This part closes the back of a servo motor, carries the rear bearing and houses the encoder. Datum is its joint with the housing, on the shaft axis; y up.
- Housing: 119 H7 register, M4 threads at (34.5, 58) and its quarter turns, O-ring of 1.5 mm cord.
- Bearing: 40 mm outside, 12 wide, just ahead of the datum, 420 N sideways. It must slide as the motor warms, but not creep round. A 33 × 39 mm wave washer behind it needs 2 mm.
- Shaft tail: 14 mm, ending 7 mm behind.
- Encoder: 56 mm across, seated 5 mm behind and reaching 39. Two M3 screws at 31.5 mm radius, at 0° and 175°.
- Cover: joint 34 mm behind, 75.97 mm spigot, M4 screws at 68 × 68.
- Encoder socket on top: seat at x = −22.5, 75 up, 14.5 behind; M2.5 screws at 18 × 18; leads run down to the encoder.
- A sensor plug, 5.8 × 4.5 mm, passes through from the winding, at 31.5 mm radius and 210°.

Sealed against coolant. 6,000 a year.

Bearing, encoder well and socket pedestal come in one piece, which saves two sealed joints. The walls are thin and the cuts light, so it is pressure die cast in A380 with about 0.5 mm of stock on most machined faces.

The 40 mm seat lets the bearing slide. A groove halfway along it takes an O-ring of 1.5 mm cord in 1.15 mm of depth, and that squeeze stops the ring from creeping. Behind the seat, the bore steps in to 22 mm. This leaves a ledge for the wave washer and room round the 14 mm tail.

The well is bored to 76 mm at its mouth, with four ears for the cover's screws. The encoder bears on a machined seat, 70 mm across. An 8 mm hole passes the sensor plug, whose diagonal is 7.3 mm.

The pedestal is hollow from its top down into the well, so the encoder leads stay inside. The plate is 5 mm thick and takes countersunk screws.

CAD program (CadQuery, mm):

```python
"""Rear shield."""

import cadquery as cq
from math import cos, radians, sin, tan

FLANGE = 130
BODY = 130  # at the housing's parting line
LOBE = 83
LOBE_R = 5.5
CHANNEL_SLANT = 9
HOUSING_L = 95
HOUSING_PARTING = 56.5
REAR_DRAFT = 0.8
PLATE_T = 5
PLATE_EDGE = 1.5
STOCK = 0.5
LEAD_IN = 0.5
REAR_SCREW_AT = (34.5, 58)
REAR_SINK_D = 9.2
SPIGOT_L = 5
SPIGOT_PLAY = 0.03
REAR_BORE = 119
GROOVE_W, GROOVE_DEPTH = 2, 1.15
REAR_BEARING = (17, 40, 12)  # 6203
WAVE_GAP = 2
SLOTS = 12
SENSED_COIL = 7
WELL_D, WELL_L = 82, 34
EAR_W, EAR_REACH = 8, 53
WELL_BORE = 76
COVER_SCREWS = 68
PEDESTAL_X, PEDESTAL_W, PEDESTAL_TOP = -22.5, 26, 75
PEDESTAL_FRONT, PEDESTAL_L = -2, 25
PEDESTAL_Z = PEDESTAL_FRONT - PEDESTAL_L / 2
PEDESTAL_CHIN, STEM_TOP, STEM_L = 56.5, 53, 13.5
SIGNAL_HOLES = 18
ENCODER_SEAT_D, TAIL_HOLE = 69, 22
WING_R = 31.5
WING_ANGLES = (0, 175)
SENSOR_ANGLE = SENSED_COIL * 360 / SLOTS
BUSH_R, BUSH_D = 31.5, 8  # the thermistor's plug passes through the hole
PITCH = {2.5: 0.45, 3: 0.5, 4: 0.7, 5: 0.8, 8: 1.25}
TAP_DRILL = {2.5: 2.05, 3: 2.5, 4: 3.3, 5: 4.2, 8: 6.8}
CLEARANCE = {2.5: 2.9, 3: 3.4, 4: 4.5, 5: 5.5}
TAP_DEPTH = {"front": 12, "rear": 8.5, "retainer": 9.5, "box": 8, "earth": 8, "power": 6.5, "signal": 6, "cover": 9.5, "hub": 22}
REAR_NARROWING = (HOUSING_L - HOUSING_PARTING) * tan(radians(REAR_DRAFT))


def polar(r, angle):
    return r * cos(radians(angle)), r * sin(radians(angle))


def turned(point, angle):
    x, y = point
    c, s = polar(1, angle)
    return x * c - y * s, x * s + y * c


def pinwheel(point):
    return [turned(point, a) for a in (0, 90, 180, 270)]


def corners(w, h, x=0, y=0):
    return [(x + i * w / 2, y + j * h / 2) for i, j in ((1, 1), (-1, 1), (-1, -1), (1, -1))]


def drill_depth(d, depth):
    """A blind tapped hole is drilled three pitches deeper than its thread."""
    return round(depth + 3 * PITCH[d], 1)


WING_HOLES = [polar(WING_R, a) for a in WING_ANGLES]


def profile(points, rounds=None):
    """A polygon; rounds gives a radius by the corner's index."""
    sketch = cq.Sketch().polygon([*points, points[0]])
    for k, radius in (rounds or {}).items():
        sketch = sketch.reset().vertices(cq.NearestToPointSelector((*points[k], 0))).fillet(radius)
    return sketch.reset()


def section(points, rounds=None):
    """A half section (r, z) revolved about z; rounds gives a radius by the corner's index."""
    return cq.Workplane("XZ").placeSketch(profile(points, rounds)).revolve(360, (0, 0, 0), (0, 1, 0))


def bore(points):
    """All that lies between a contour and the axis."""
    return section([(0, points[0][1]), *points, (0, points[-1][1])])


def skin(points):
    """All that lies outside a contour."""
    return section([(FLANGE, points[0][1]), *points, (FLANGE, points[-1][1])])


def drafted(outline, narrowing, amount, angle):
    """A body from the parting line that narrows by the draft angle; amount runs along z."""
    end = outline(narrowing + abs(amount) * tan(radians(angle)))
    return (
        cq.Workplane("XY", origin=(0, 0, REAR_PARTING))
        .placeSketch(outline(narrowing), end.moved(cq.Location((0, 0, amount))))
        .loft(ruled=True)
    )


def tapped_hole(d, depth):
    """A blind tapped hole from z = 0 downward."""
    core, end = TAP_DRILL[d] / 2, drill_depth(d, depth)
    return section([(0, 0), (d / 2, 0), (d / 2, -depth), (core, -depth), (core, -end), (0, -end - core * tan(radians(20)))])


def placed(shape, workplane):
    """Copies of a shape at the points of a workplane."""
    return workplane.eachpoint(lambda loc: shape.moved(loc), True)


def spigot(d, way):
    """A joint face at z = 0 with its spigot, O-ring groove and lead-in; way is the side on which the spigot stands."""
    r, land = (d - SPIGOT_PLAY) / 2, (SPIGOT_L - GROOVE_W) / 2
    root = d / 2 - GROOVE_DEPTH
    points = [(r, 0), (r, land), (root, land), (root, land + GROOVE_W), (r, land + GROOVE_W), (r, SPIGOT_L - LEAD_IN), (r - LEAD_IN, SPIGOT_L)]
    return [(x, way * z) for x, z in points]


def body_outline(narrowing=0):
    half, lobe, slant = BODY / 2 - narrowing, LOBE / 2 - narrowing, CHANNEL_SLANT + 2 * narrowing * tan(radians(22.5)) * cos(radians(45))
    quarter = [(half, lobe), (lobe + slant, lobe), (lobe, lobe + slant), (lobe, half)]
    radii = [LOBE_R - narrowing, LOBE_R + narrowing, LOBE_R + narrowing, LOBE_R - narrowing]
    return profile([turned(p, a) for a in (0, 90, 180, 270) for p in quarter], dict(enumerate(4 * radii)))


def well_outline(narrowing=0):
    ear = (
        cq.Sketch()
        .rect(2 * (EAR_REACH - narrowing), EAR_W - 2 * narrowing)
        .vertices()
        .fillet(1.5 - narrowing)
        .reset()
    )
    inner = WELL_D / 2 - 6  # holds the ears' roots, but not their ends
    return (
        cq.Sketch()
        .circle(WELL_D / 2 - narrowing)
        .face(ear, angle=45)
        .face(ear, angle=-45)
        .clean()
        .vertices(cq.selectors.BoxSelector((-inner, -inner, -1), (inner, inner, 1)))
        .fillet(2.5 + narrowing)
        .reset()
    )


def top_plane(x, y, z):
    """A plane on top of the motor, its x along the shaft and its normal upward."""
    return cq.Plane(origin=(x, y, z), xDir=(0, 0, 1), normal=(0, 1, 0))


def rear_plane(z):
    """A plane seen from the rear; its y is reversed."""
    return cq.Plane(origin=(0, 0, z), xDir=(1, 0, 0), normal=(0, 0, -1))


REAR_PARTING = PLATE_EDGE - PLATE_T
REAR_SPIGOT = spigot(REAR_BORE, 1)
REAR_BEARING_BORE = [
    (REAR_BEARING[1] / 2 + LEAD_IN, REAR_BEARING[2]), (REAR_BEARING[1] / 2, REAR_BEARING[2] - LEAD_IN), (REAR_BEARING[1] / 2, -WAVE_GAP),
    (TAIL_HOLE / 2, -WAVE_GAP), (TAIL_HOLE / 2, -PLATE_T)]
CREEP_GROOVE = [(REAR_BEARING[1] / 2 + GROOVE_DEPTH, (REAR_BEARING[2] + way * GROOVE_W) / 2) for way in (1, -1)]
WELL_MOUTH = [(WELL_BORE / 2 + LEAD_IN, -WELL_L), (WELL_BORE / 2, 2 * LEAD_IN - WELL_L), (WELL_BORE / 2, SPIGOT_L + 1 - WELL_L), (WELL_BORE / 2 - 1, SPIGOT_L + 2 - WELL_L)]
REAR_CORES_MEET = STOCK - WAVE_GAP
REAR_WEB_Z, REAR_RIB_TOP = -1, 3
PASSAGE_Z = PEDESTAL_FRONT - STEM_L / 2 - 1.5


def pedestal():
    """A head on a stem"""
    root = cq.Workplane("XY", origin=(PEDESTAL_X, PEDESTAL_TOP + 0.9 - 47 / 2, REAR_PARTING)).rect(PEDESTAL_W, 47)
    rear = root.extrude(PEDESTAL_FRONT - PEDESTAL_L - REAR_PARTING, taper=1)
    front = (
        cq.Workplane("XY", origin=(PEDESTAL_X, PEDESTAL_TOP + 0.9 - 47 / 2, REAR_PARTING))
        .rect(PEDESTAL_W, 47)
        .extrude(PEDESTAL_FRONT - REAR_PARTING, taper=4)
    )
    back = PEDESTAL_FRONT - PEDESTAL_L
    under = profile([(0, PEDESTAL_FRONT - STEM_L), (STEM_TOP, PEDESTAL_FRONT - STEM_L), (PEDESTAL_CHIN, back), (0, back)], {1: 1.5})
    return (
        rear.union(front)
        .cut(cq.Workplane("YZ").placeSketch(under).extrude(BODY, both=True))
        .faces("<Z or >Z")
        .edges("|Y")
        .fillet(PLATE_EDGE - 0.2)
    )


def pedestal_pocket():
    """The room under the encoder receptacle, and the way from it down into the well"""
    depth = PEDESTAL_TOP - PEDESTAL_CHIN - 1
    room = cq.Solid.makeCone(7.9, 8.7, depth, cq.Vector(PEDESTAL_X, PEDESTAL_TOP + 2 - depth, PEDESTAL_Z), cq.Vector(0, 1, 0))
    return (
        cq.Workplane(top_plane(PEDESTAL_X, PEDESTAL_TOP + 2, PASSAGE_Z))
        .placeSketch(cq.Sketch().rect(7.5, 15).vertices().fillet(3.5).reset())
        .extrude(-PEDESTAL_TOP + 20, taper=1.4)
        .union(cq.Workplane(obj=room))
    )


def ear_cores():
    """The roots of the well's ears are cored from inside"""
    points = corners(COVER_SCREWS - 2, COVER_SCREWS - 2)
    return placed(cq.Solid.makeCone(1.5, 2.2, 11), cq.Workplane("XY", origin=(0, 0, 1 - 11)).pushPoints(points))


def rear_shield_casting():
    hub_r, web = REAR_BEARING[1] / 2 + 4.5, REAR_WEB_Z
    # Plate
    part = drafted(body_outline, REAR_NARROWING, -PLATE_EDGE, 3).faces("<Z").edges().fillet(PLATE_EDGE - 0.2)
    part = part.union(drafted(body_outline, REAR_NARROWING, STOCK - REAR_PARTING, 2.5))
    # Encoder well
    part = part.union(drafted(well_outline, -0.5, -WELL_L - STOCK - REAR_PARTING, 1))
    # Pedestal
    part = part.union(pedestal())
    # Spigot, web and bearing hub
    part = part.union(bore([(REAR_BORE / 2 + 0.7, 0), (REAR_BORE / 2 + 0.4, SPIGOT_L)]))
    part = part.cut(section([(0, SPIGOT_L), (55.4, SPIGOT_L), (54.9, web), (0, web)], {2: 1.5}))
    part = part.union(section([(0, web - 1), (hub_r + 3, web - 1), (hub_r + 3, web), (hub_r + 0.6, web), (hub_r, REAR_BEARING[2]), (0, REAR_BEARING[2])], {3: 1.5}))
    base = cq.Workplane("XY", origin=(0, 0, web - 1))
    part = part.union(placed(cq.Solid.makeCone(4.3, 3.8, REAR_RIB_TOP - web + 1), base.pushPoints(WING_HOLES)))
    part = part.union(base.polarArray(40, 0, 360, 6).rect(33, 3.6).extrude(REAR_RIB_TOP - web + 1, taper=4.5))
    part = part.cut(bore([(REAR_BEARING[1] / 2 - 0.3, REAR_BEARING[2]), (REAR_BEARING[1] / 2 - 1, REAR_CORES_MEET), (TAIL_HOLE / 2 - 0.8, REAR_CORES_MEET),
                          (TAIL_HOLE / 2 - 0.4, -PLATE_T - STOCK)]))
    # Inside of the well, with a raised seat for the encoder
    part = part.cut(section([(0, -PLATE_T - STOCK), (ENCODER_SEAT_D / 2, -PLATE_T - STOCK), (ENCODER_SEAT_D / 2 + 1, STOCK - PLATE_T), (WELL_BORE / 2 - 1.2, STOCK - PLATE_T),
                             (WELL_BORE / 2 - 0.3, -WELL_L - STOCK), (0, -WELL_L - STOCK)], {3: 1}))
    return part.cut(pedestal_pocket()).cut(ear_cores())


part = (
    rear_shield_casting()
    .cut(skin(REAR_SPIGOT))
    .cut(bore(REAR_BEARING_BORE))
    .cut(bore(CREEP_GROOVE))
    .cut(bore(WELL_MOUTH))
    .cut(cq.Workplane("XY", origin=(0, 0, -PLATE_T)).circle(ENCODER_SEAT_D / 2 + 1).extrude(-2 * STOCK))
    .cut(cq.Workplane("XY", origin=(0, 0, -WELL_L)).circle(FLANGE).extrude(-2 * STOCK))
)
part = (
    part.copyWorkplane(cq.Workplane(rear_plane(-PLATE_T)))
    .pushPoints([(x, -y) for x, y in pinwheel(REAR_SCREW_AT)])
    .cskHole(CLEARANCE[4], REAR_SINK_D, 90, PLATE_T + 1)
)
part = part.cut(cq.Workplane("XY").pushPoints(WING_HOLES).circle(3 / 2).extrude(PLATE_T + 1, both=True))  # M3
part = part.cut(placed(tapped_hole(4, TAP_DEPTH["cover"]).val(), cq.Workplane(rear_plane(-WELL_L)).pushPoints(corners(COVER_SCREWS, COVER_SCREWS))))
part = part.cut(cq.Workplane("XY").pushPoints([polar(BUSH_R, SENSOR_ANGLE)]).circle(BUSH_D / 2).extrude(-PLATE_T - 1))

top = top_plane(PEDESTAL_X, PEDESTAL_TOP, PEDESTAL_Z)
part = part.cut(cq.Workplane(top).rect(2 * PEDESTAL_L, 2 * PEDESTAL_W).extrude(2))
part = part.cut(placed(tapped_hole(2.5, TAP_DEPTH["signal"]).val(), cq.Workplane(top).rarray(SIGNAL_HOLES, SIGNAL_HOLES, 2, 2)))

result = part
```
